Inside a small air cylinder, a brittle ring magnet sits loosely on a metal sleeve next to the piston. It must neither rattle nor crack when the piston hits its end stops.

This part fills the gap beside the magnet:
- the sleeve is 4.85 mm in diameter;
- the magnet is 9 mm outside and 5 mm inside, with flat ends;
- the gap between the magnet and the flat piston face is 0.75 mm, give or take the magnet's thickness tolerance;
- the bore round them is 10 mm, and nothing may rub on it;
- greased compressed air, up to 0.7 MPa.

It is fitted by hand as the piston is screwed on, and 10,000 are needed a year.

The gap varies with the magnet, so the filler has to be springy. A plain ring of nitrile, which stands grease, does that. It is cut from 1 mm sheet, hole and rim in one stroke.

In a 0.75 gap the sheet is squeezed by a quarter. This presses the magnet against its seat and still leaves some squeeze when the magnet is a little thin.

The 5 mm hole slips over the 4.85 sleeve. The outside is 8, less than the magnet's 9, because squeezed rubber keeps its volume and must spread. Its area grows from 30.6 to 40.8 mm², which takes the rim to about 8.7. It stays inside the magnet's edge and well clear of the 10 mm bore.

The part in FreeCAD (millimetres):

```python
"""Magnet washer."""

import FreeCAD as App
import Part
from FreeCAD import Vector

MAGNET_HOLE = 5
WASHER_D = 8
WASHER_T = 1

washer = Part.makeCylinder(WASHER_D / 2, WASHER_T)
hole = Part.makeCylinder(MAGNET_HOLE / 2, WASHER_T + 2, Vector(0, 0, -1))

result = washer.cut(hole)
Part.show(result)
```
